Closing the magnetic circuit of a plug-in relay, this part leads flux from a 4.5 mm core to a rocking armature; 500,000 are needed a year, and our press tools can't bend a tongue without a cut gap beside it. In mm from the core's shoulder, x forward along its axis, a 3.2 tenon points back, a coil 14.1 across lies in front, and the armature's 11.7 wide neck rocks on an edge at x 15, z 10. The base's deck lies at z -12.7 with an M2.5 screw 3 long above it at x 4.3, inside a fence (y ±3.35, x to 7.5), and 2.7 wide seats, 0.9 deep, ending at x 0, y ±6.5; a 3.5 N spring of 0.4 wire hooks on at the rear, z 12.5, where the cover stands at x -1.8, and leads pass outside y ±6 between x 3.9 and 12.6.

Soft steel carries the flux and bends well, so back, top and foot are one stamping of 1.5 mm DC01, zinc-plated.

The top ends in a plain edge for the armature, between two lugs 12 mm apart that guide its neck with 0.15 mm on each side. A waist 12 mm wide lets the leads pass.

The spring's post is lanced out of the top, with 1.5 mm gaps beside it for our tools. They start at z 7, 0.7 mm below the bend, so that their round ends lie clear of it: gaps that start 25 degrees into the bend would miss the post's root by 0.6 mm of strip, and our tools couldn't bend the post there. (15.6 - 5) x 1.5 = 15.9 mm² of iron stays beside them. The narrowest iron runs aslant from the gaps' front corners to the waist's rear corners, 4.53 mm on each side: 2 x 4.53 x 1.5 = 13.6 mm², about 15% less than the core's 15.9 mm². At its root the post sees at most 3.5 x 5.5 / 0.75 = 26 MPa. It leans forward 8 degrees, because upright it would leave 0.3 mm to the cover, too little for the 0.4 mm wire.

A drawn collar gives the screw 2.6 mm of thread, about one diameter. Two legs bear on the ends of the base's seats and stop the yoke from turning about that screw.

CAD program (build123d, mm):

```python
"""Yoke."""

from math import radians
from build123d import *

ON_FLOOR = (Align.CENTER, Align.CENTER, Align.MIN)
BLADE_L = 6.4
BASE_T = 4.2
DECK = BLADE_L + BASE_T
SCREW_X = -6.2
SCREW_D = 2.5
MAGNET_X, CORE_Z = -10.5, 23.3
YOKE_T, YOKE_W, YOKE_R, YOKE_K, YOKE_L, YOKE_H = 1.5, 15.6, 0.8, 0.38, 15, 10
YOKE_WAIST, WAIST_X, LUG_L, POST_W, LEG_W, LEG_DEPTH, FOOT_W, FOOT_L = 12, 3.7, 1.1, 2, 2.6, 0.9, 6.4, 7.4
POST_LEAN = 8  # room for the spring's eye behind the post
RELIEF_DROP, RELIEF_X = 0.7, 1.8  # the reliefs beside the post run from so far below the bend, clear of it, to the top
FOOT_Z = DECK - CORE_Z
TOP_BEND_Z, FOOT_BEND_Z = YOKE_H - YOKE_T - YOKE_R, FOOT_Z + YOKE_T + YOKE_R
COLLAR_H = 1.1  # with the foot, one diameter of thread
TENON_D = 3.2
SPRING_Z = 2.5
HOOK_TOP = 3.9


def mirrored(half):
    """The corners (u, v, radius) of an outline that is symmetric about u = 0."""
    return half + [(-u, v, r) for u, v, r in reversed(half)]


def outline(corners):
    """A face from its corners (u, v, radius)."""
    with BuildSketch() as face:
        Polygon(*[(u, v) for u, v, _ in corners], align=None)
        for u, v, radius in corners:
            if radius:
                fillet(face.vertices().sort_by_distance((u, v, 0))[0], radius)
    return face.sketch


def hook_post(z):
    """Corners of a post that stands above height z, notched for the spring's hook."""
    side = POST_W / 2
    return [(side, z + SPRING_Z - 0.7, 0), (side - 0.3, z + SPRING_Z, 0.7), (side, z + SPRING_Z + 0.7, 0), (side, z + HOOK_TOP, 0.5)]


def allowance(angle):
    """The length of a bend of the yoke in the flat."""
    return radians(angle) * (YOKE_R + YOKE_K * YOKE_T)


RELIEF_Y, LEG_Y = POST_W / 2 + YOKE_T, YOKE_W / 2 - LEG_W
YOKE_POST = hook_post(YOKE_H - 0.3)
YOKE_LEG = [(FOOT_W / 2, -9, 0.95), (LEG_Y, -9, 0.95), (LEG_Y, FOOT_Z - LEG_DEPTH, 0.4), (YOKE_W / 2, FOOT_Z - LEG_DEPTH, 0.4)]
YOKE_TOP = [(YOKE_W / 2, WAIST_X, 0.75), (YOKE_WAIST / 2, WAIST_X, 0.75), (YOKE_WAIST / 2, 12.8, 0.75), (YOKE_W / 2, 12.8, 0.75),
            (YOKE_W / 2, YOKE_L + LUG_L, 0.5), (YOKE_WAIST / 2, YOKE_L + LUG_L, 0.5), (YOKE_WAIST / 2, YOKE_L, 0)]
YOKE_WINDOW = [(RELIEF_Y, RELIEF_X, 0.7), (POST_W / 2, RELIEF_X, 0),  # the post is lanced out, so that the flux keeps 13.6 mm2 of iron
               *[(u, z + allowance(POST_LEAN - 90) - TOP_BEND_Z + YOKE_R, r) for u, z, r in YOKE_POST]]
YOKE_FOOT = (FOOT_W / 2, FOOT_L, 1.5)

top_bend = Axis((YOKE_R, 0, TOP_BEND_Z), (0, 1, 0))
with BuildPart() as yoke:
    with BuildSketch(Plane.YZ):  # back, with two legs
        add(outline(mirrored([(FOOT_W / 2, FOOT_BEND_Z, 0), *YOKE_LEG, (YOKE_W / 2, TOP_BEND_Z, 0)])))
        Circle(TENON_D / 2, mode=Mode.SUBTRACT)
    extrude(amount=-YOKE_T)
    with BuildSketch(Plane.XY.offset(TOP_BEND_Z)):  # bend to the top
        Rectangle(YOKE_T, YOKE_W, align=(Align.MAX, Align.CENTER))
        Rectangle(2 * YOKE_T, POST_W, mode=Mode.SUBTRACT)
    revolve(axis=top_bend, revolution_arc=90)
    with BuildSketch(Plane.YZ):  # reliefs beside the post
        with Locations(*[(side * (RELIEF_Y - YOKE_T / 2), TOP_BEND_Z - RELIEF_DROP) for side in (-1, 1)]):
            RectangleRounded(YOKE_T, 3 * YOKE_T, 0.7, align=(Align.CENTER, Align.MIN))
    extrude(amount=2 * YOKE_T, both=True, mode=Mode.SUBTRACT)
    with BuildSketch(Plane.XY.offset(TOP_BEND_Z)):  # post for the spring
        Rectangle(YOKE_T, POST_W, align=(Align.MAX, Align.CENTER))
    revolve(axis=top_bend, revolution_arc=POST_LEAN)
    with BuildSketch(Plane(Pos(top_bend.position) * Rot(Y=POST_LEAN) * Pos(-top_bend.position) * Plane.YZ.location)):
        add(outline(mirrored([(POST_W / 2, TOP_BEND_Z, 0), *YOKE_POST])))
    extrude(amount=-YOKE_T)
    with BuildSketch(Plane.XY.offset(YOKE_H - YOKE_T)):  # top, with the hinge edge between two lugs
        add(outline(mirrored([*reversed(YOKE_WINDOW), (RELIEF_Y, YOKE_R, 0), (YOKE_W / 2, YOKE_R, 0), *YOKE_TOP])), rotation=-90)
    with BuildSketch(Plane.XY.offset(FOOT_Z)):  # foot
        add(outline(mirrored([(FOOT_W / 2, YOKE_R, 0), YOKE_FOOT])), rotation=-90)
    extrude(amount=YOKE_T, dir=(0, 0, 1))
    with Locations((SCREW_X - MAGNET_X, 0, FOOT_Z)):  # drawn collar, tapped M2.5
        Cylinder((SCREW_D + YOKE_T) / 2, YOKE_T + COLLAR_H, align=ON_FLOOR)
        Cylinder(SCREW_D / 2, YOKE_T + COLLAR_H, align=ON_FLOOR, mode=Mode.SUBTRACT)
    with BuildSketch(Plane.XY.offset(FOOT_BEND_Z)):
        Rectangle(YOKE_T, FOOT_W, align=(Align.MAX, Align.CENTER))
    revolve(axis=Axis((YOKE_R, 0, FOOT_BEND_Z), (0, -1, 0)), revolution_arc=90)

result = yoke.part
```
